Behind a dribbler's rocking head stands this post, which stops the head and catches the kicking lever. Datum: middle of the upright's lower front edge; x outward, y back, z up from the chassis.

- Chassis: M3 screws at (−7, −3.4) and (−1, −3.4); 2 mm dowels at (±3, 2.75), 3 mm proud.
- Head: pivots at y −16, z 9; its back face rests at y −9.3 and must stop after 7°.
- Damper tube: 6.8 × 4.4 mm, compressed to 5.7 mm against that face, at x 0, z 21.5. An M2.5 adjusting screw runs through it to y 6.5 and needs locking from outside.
- Buffer: 6 × 14 mm, underside at z 23.6, centred at (−7, 5). It takes 600 N down.
- Lever's rest pad: 6 wide, 4 high, y −12.4 to −6.4, centred at x −7, z 2.25.
- Pass: 181 N back at the stop, centred.
- 12 a year.

Two loads shape this post: a push high up and a blow on an inboard shelf. It is milled in one piece from 7075-T6 bar, because a joint between upright and shelf would sit where both meet.

The upright is 11 × 5 mm. A toe reaches forward and carries the M3 threads 8.4 mm ahead of the heel, so the push loads them with 181 × 21.5/8.4 = 463 N together. The toe is cut back at its inner end to seat the rest pad.

A 4.4 mm nose fits inside the damper and ends at y −7.4, where the head meets it at about 7°. Only the last 6 mm of its bore is threaded. A cross hole from outside takes the M2.5 locking screw.

The shelf has 4 mm of metal under the buffer. Its seat is open inward, with a 1.6 mm high rim and 1.1 mm spare beside the upright for the buffer to bulge.

CAD program (CadQuery, mm):

```python
"""Right post, built on the brief's datum. Places named below, but for NOSE_Z and hole_y, count y and z from the whole module's origin, 27 mm ahead of that datum and 6 mm under it."""

import cadquery as cq
from math import radians, sqrt, tan

SMALL, MEDIUM, SCREW = 1.6, 2, 2.5  # this post uses only M2.5 of these, for the adjusting and locking screws
CLEARANCE = {SMALL: 1.8, MEDIUM: 2.2, SCREW: 2.8}
DOWEL = 2
DOWEL_ROOM = 3.3
LEAD = 0.3  # lead-in chamfers
CORNER = 2.1  # inside corners of outlines, for a 4 mm cutter
CHASSIS = 6  # top of the host's 5 mm chassis plate
ARM_W = 17.7
ADJUST_Z = 27.5
LEVER_BACK = 14.6
FOOT_SCREW = 3
POST_Y, POST_W, POST_D, POST_TOP, POST_EDGE = 27, 11, 5, 31.2, 0.4
GROOVE_W, GROOVE_DEPTH, GROOVE_R = 7, 0.5, 1.1
POST_HOLE_Y = POST_Y + (POST_D + GROOVE_DEPTH) / 2
POST_IN = 10  # toe and shelf reach in behind the lever, so far from the post's middle
TOE_Y, TOE_OUT, TOE_H = 19, 2, 4.5  # the toe takes the moment of a pass
TOE_SCREWS, POST_DOWEL_PITCH = [(-7, 23.6), (-1, 23.6)], 6  # (outward from the post's middle, y)
SHELF_Z, SHELF_BACK = 25.6, 40.5  # underside and back of the shelf that carries the buffer
BUFFER_Y = 32
BUFFER_Z = 29.6
BUFFER_L = 14
BUFFER_W = 6
BUFFER_H = 8
REST_L = 6
DAMPER_L = 6
DAMPER_SQUEEZE = 0.3
NOSE_D, NOSE_Y, NOSE_THREAD = 4.4, 19.6, 6  # the post's nose in the damper ends the head's swing; the thread behind it
POST_H, NOSE_Z = POST_TOP - CHASSIS, ADJUST_Z - CHASSIS
SHELF_Y, DAMPER_SEAT_R = ARM_W + DAMPER_L - DAMPER_SQUEEZE, POST_TOP - ADJUST_Z  # the shelf's front is the damper's seat


def reamed(d, depth):
    """A blind hole for a pin."""
    r, drill_r, drill_depth = d / 2, round(d - 0.1, 1) / 2, depth + 0.5
    return (
        cq.Workplane("XZ")
        .polyline([
            (0, 0),
            (r + LEAD, 0),
            (r, LEAD),
            (r, depth),
            (drill_r, depth),
            (drill_r, drill_depth),
            (0, drill_depth + drill_r / tan(radians(70))),
        ])
        .close()
        .revolve(360, (0, 0), (0, 1))
    )


def boss():
    """The shelf's front, with the damper's seat."""
    z = SHELF_Z - CHASSIS
    reach = DAMPER_SEAT_R + CORNER
    drop = NOSE_Z - z + CORNER
    x = -sqrt(reach**2 - drop**2)  # middle of the inside corner's arc
    k = DAMPER_SEAT_R / reach
    return (
        cq.Workplane("XZ")
        .moveTo(-POST_IN, POST_H)
        .lineTo(-POST_IN, z)
        .lineTo(x, z)
        .tangentArcPoint((k * x, NOSE_Z - k * drop), relative=False)
        .threePointArc((DAMPER_SEAT_R, NOSE_Z), (0, POST_H))
        .close()
        .extrude(POST_Y - SHELF_Y)
    )


def groove():
    z0, z1 = TOE_H + LEAD, NOSE_Z - DAMPER_SEAT_R - LEAD
    return (
        cq.Workplane("XY", origin=(0, 0, z0))
        .box(GROOVE_W, GROOVE_DEPTH, z1 - z0, centered=(True, False, False))
        .edges("|Y")
        .fillet(GROOVE_R)
    )


def buffer_seat():
    """From above; open inward, with room for the buffer to bulge on its outer side."""
    return (
        cq.Workplane("XY", origin=(GROOVE_R - POST_IN, BUFFER_Y - POST_Y, BUFFER_Z - CHASSIS))
        .box(2 * BUFFER_W, BUFFER_L, BUFFER_H, centered=(True, True, False))
        .edges("|Z")
        .fillet(GROOVE_R)
    )


hole_y, nose = POST_HOLE_Y - POST_Y, POST_Y - NOSE_Y

part = (
    cq.Workplane("XY")
    .box(POST_W, POST_D, POST_H, centered=(True, False, False))
    .edges("|Z")
    .chamfer(POST_EDGE)
    .cut(groove())
)

# the toe, with the rest pad's seat
toe = cq.Workplane("XY", origin=(-POST_IN, TOE_Y - POST_Y, 0)).box(
    POST_IN + TOE_OUT, POST_Y - TOE_Y + POST_EDGE, TOE_H, centered=False
)
rest_seat = cq.Workplane("XY", origin=(-POST_IN, TOE_Y - POST_Y, 0)).box(
    BUFFER_W, LEVER_BACK + REST_L - TOE_Y, TOE_H, centered=False
)
toe_screws = (
    cq.Workplane("XY")
    .pushPoints([(x, y - POST_Y) for x, y in TOE_SCREWS])
    .circle(FOOT_SCREW / 2)
    .extrude(TOE_H)
)
part = part.union(toe.cut(rest_seat)).cut(toe_screws)
for s in (-1, 1):
    part = part.cut(reamed(DOWEL, DOWEL_ROOM).translate((s * POST_DOWEL_PITCH / 2, hole_y, 0)))  # ISO 2338, H7

# the shelf, with the seats of buffer and damper
shelf = cq.Workplane("XY", origin=(-POST_IN, 0, SHELF_Z - CHASSIS)).box(
    BUFFER_W, SHELF_BACK - POST_Y, POST_TOP - SHELF_Z, centered=False
)
part = part.union(shelf).union(boss()).cut(buffer_seat())
part = part.union(cq.Workplane("XZ", origin=(0, 0, NOSE_Z)).circle(NOSE_D / 2).extrude(nose))

# the adjusting screw and its locking screw; only the left post, a mirror image, also takes a spring's pin
part = (
    part.copyWorkplane(cq.Workplane("XZ", origin=(0, -nose, NOSE_Z)))
    .cboreHole(SCREW, CLEARANCE[SCREW], nose + POST_D - NOSE_THREAD)
    .copyWorkplane(cq.Workplane("YZ", origin=(POST_W / 2, hole_y, NOSE_Z)))
    .hole(SCREW, POST_W / 2)
)

result = part
```
